A drone's flight controller, 58 x 50 mm and 65 g, lies on an adhesive foam pad of the same outline and needs a support above the 48 V power board. Four M3 threaded posts stand at (±34, ±34) mm from the centre, 12 mm above the board, and two screw terminals below, at (±23, −57) mm, must stay reachable from above, so nothing may reach beyond y = −50 mm. Vibration is constant, a 3 g landing adds about 2 N, damp air gets in, and 200 are needed a year.

This shelf lies right above live copper, so I want an insulator: a loose lead or screw must not find a metal plate there. Phenolic laminate is stiff, stands damp and is cut from sheet on a router. A mould would not pay at 200 a year.

The load is tiny. Stiffness under vibration and screw seats decide the 3 mm thickness.

An 80 mm square puts 6 mm between each hole's centre and the edges, and leaves the terminals 10 mm clear of it. The four holes are 3.4 mm for M3. The corners are rounded to 6 mm, concentric with the holes. A 36 mm window in the middle takes out about 4 g and still leaves the pad a border of at least 7 mm to stick to.

The part in build123d (millimetres):

```python
"""Controller shelf."""

from build123d import *

CLEAR = {3: 3.4, 4: 4.5, 5: 5.5}  # ISO 273, medium
LAMINATE_T = 3  # thickness of the sheet
BOARD_SCREWS = [(sx * 34, sy * 34) for sx in (1, -1) for sy in (1, -1)]
SHELF, SHELF_ROUND, SHELF_WINDOW = 80, 6, 36

with BuildPart() as shelf:
    with BuildSketch():
        RectangleRounded(SHELF, SHELF, SHELF_ROUND)
        Circle(SHELF_WINDOW / 2, mode=Mode.SUBTRACT)
        with Locations(*BOARD_SCREWS):
            Circle(CLEAR[3] / 2, mode=Mode.SUBTRACT)
    extrude(amount=LAMINATE_T)

result = shelf.part
```
